Two racks, pushed opposite ways by air, turn a table through this part.
- Racks: module 0.8, 20 degrees, pitch lines 6.4 mm either side of the axis. They mesh from 14.1 to 29.5 mm below the table's top face and push with 197 N each, through 90 degrees and back, millions of times.
- Table: aluminium, 8.9 mm thick round the axis. The part must carry 2.5 N m into it, sit at a definite depth, and may show at the top but not stand proud.
- It is fitted to the table from below, and later lowered between both racks at once.
- The housing's floor lies 30.4 mm below the table's top face.
- The racks' forces cancel, so nothing supports the lower end.
- 1,500 a year.

The pitch radius and module fix 16 teeth. At 197 N over 15.4 mm of face the tooth root sees only about 53 MPa, so O1 is hardened for wear more than for strength.

I use the same teeth for the joint with the table. They are hobbed from end to end of a 30 mm blank, with no collar in the hob's way, and the top 8.9 mm presses into a matching toothed hole. That needs no key, and sixteen teeth share the torque.

Over that length the tips are ground down from 14.4 to 14 mm. The 0.2 mm step left below bears against the underside of the table's hub and sets the depth, with the end flush on top. The ground tips also centre the pinion in the hole.

The lower end has a 45 degree chamfer from the tooth tips down to the pitch circle, so it finds both racks when the table is lowered.

CAD program (CadQuery, mm):

```python
"""Pinion. z = 0 is the end that lies flush in the table; the other end is chamfered to find the racks."""

import math
import cadquery as cq

MODULE = 0.8
TEETH = 16
PRESSURE_ANGLE = 20
BACKLASH = 0.04  # off each tooth
PITCH_R = MODULE * TEETH / 2
TIP_R = PITCH_R + MODULE
ROOT_R = PITCH_R - 1.25 * MODULE
PINION_L = 30
SPLINE_D = 14  # the teeth are topped where they lie in the table, which leaves a shoulder under its hub
MOUTH = 0.15  # chamfer round the top end, which enters the table first
HUB_T = 8.9


def polar(r, degrees):
    return r * math.cos(math.radians(degrees)), r * math.sin(math.radians(degrees))


def half_section(*points):
    """A closed outline of (radius, z), ready to be revolved about z."""
    return cq.Workplane("XZ").polyline(points).close()


def flank(play, inner, tip):
    """Points of one involute flank as (radius, degrees from the tooth's middle), from inner out to tip."""
    alpha = math.radians(PRESSURE_ANGLE)
    base = PITCH_R * math.cos(alpha)
    start = (math.pi * MODULE / 2 - BACKLASH) / (2 * PITCH_R) + math.tan(alpha) - alpha + play / base
    radii = [base + (tip - base) * (k / 5) ** 1.5 for k in range(6)]
    return [(inner, math.degrees(start))] + [(r, math.degrees(start - math.tan(a := math.acos(base / r)) + a)) for r in radii]


def gear_outline(play, inner, tip):
    """The pinion's section, or the toothed hole that takes it. A tooth points along x."""
    side, step = flank(play, inner, tip), 360 / TEETH
    gear = cq.Workplane("XY").moveTo(*polar(inner, -side[0][1]))
    for k in range(TEETH):
        rising, falling = ([polar(r, k * step + way * a) for r, a in side] for way in (-1, 1))
        gear = (
            gear.lineTo(*rising[1])
            .spline(rising[2:], includeCurrent=True)
            .threePointArc(polar(tip, k * step), falling[-1])
            .spline(falling[-2:0:-1], includeCurrent=True)
            .lineTo(*falling[0])
            .threePointArc(polar(inner, (k + 0.5) * step), polar(inner, (k + 1) * step - side[0][1]))
        )
    return gear.close()


pinion = half_section(
    (0, 0), (SPLINE_D / 2 - MOUTH, 0), (SPLINE_D / 2, -MOUTH), (SPLINE_D / 2, -HUB_T), (TIP_R + 1, -HUB_T),
    (TIP_R + 1, MODULE + 1 - PINION_L), (TIP_R - MODULE, -PINION_L), (0, -PINION_L),
).revolve(360, (0, 0, 0), (0, 1, 0))
pinion = pinion.intersect(gear_outline(0, ROOT_R, TIP_R).extrude(-PINION_L), clean=True)

result = pinion
```
